- Outer half of a clamp that holds a spray gun by its handle on a robot's tool.
- Datum: x from the tool's axis, y from the handle's mid-plane, z from the tool's mounting face, in mm.
- Handle: flanks at y ±11, their edges rounded to 4 mm, not to be drilled or marked. At x −31 its edges lie at z −20.9 and −55.5, sloping by 3.6° and 17.7°.
- Inner half: fixed, x −39 to −23, split face at y +2, M4 threads at x −31, z −17.2 and −60.2.
- Load: gun and full cup, about 1.5 N·m about y, plus the jolts of a moving arm.
- A painter takes the gun off for cleaning with one key.
- 30 a year; paint and cleaner get on it.

Only the flanks of the handle are safe to squeeze. The cap is a small bridge with a pocket whose floor presses on one flank. From its split face at y −2 the pocket is 9 mm deep, so the clamp grips with 4 mm still open and the screws never close the gap. The pocket follows the handle's two edges with 0.3 mm of play, which keeps the gun within about 2° of its angle (0.6 / 16) until the screws are tight.

Milled from 6061, the bridge is 16 mm wide and 51.5 mm long, which leaves 1.2 mm of wall between the upper screw hole and the pocket, and about 2 mm elsewhere beside the holes. Its back is 10 mm thick, out to y −21. With 1 kN in each M4, which takes about 0.8 N·m on the key, friction holds about 6 N·m, four times the load. A 6 mm back would stand that, at 14,850 / 96 = 155 MPa. But a painter with a plain key easily reaches the 3 N·m that is usual for an M4. That is 3.75 kN a screw, which would put 580 MPa on a 6 mm back and bend it, as 6061-T6 yields at 276. The 10 mm back sees 55,700 / 267 = 209 MPa. The screws are M4 × 35 and reach 12 mm into the inner half, whose threads are 13 mm deep. Both screws go in from outside. It is painted black.

The part in OpenSCAD (millimetres):

```openscad
// Saddle cap.

$fn = 96;
eps = 0.4;

clear_m4 = 4.5;

// round the gun's handle
clamp_x = -31;
clamp_half = 8;
clamp_z = [-64.5, -13];
clamp_gap = 4;
clamp_cap = 21;
clamp_play = 0.3;
clamp_screws = [-60.2, -17.2];

gun_half = 11;

handle_seat = [[0, -19], [-48, -22], [-45, -60], [2, -45]];

// Sketch x is x and sketch y is z; it extrudes from y toward -y.
module side_pad(y, depth) {
    translate([0, y, 0])
        rotate([90, 0, 0])
            linear_extrude(depth)
                children();
}

module clamp_outline(corner = 2) {
    offset(r = corner)
        offset(delta = -corner)
            translate([clamp_x - clamp_half, clamp_z[0]])
                square([2 * clamp_half, clamp_z[1] - clamp_z[0]]);
}

difference() {
    side_pad(-clamp_gap / 2, clamp_cap - clamp_gap / 2)
        clamp_outline();

    side_pad(0, gun_half)
        offset(delta = clamp_play)
            polygon(handle_seat);

    for (z = clamp_screws)
        side_pad(-clamp_gap / 2 + eps, clamp_cap - clamp_gap / 2 + 2 * eps)
            translate([clamp_x, z])
                circle(d = clear_m4);
}
```
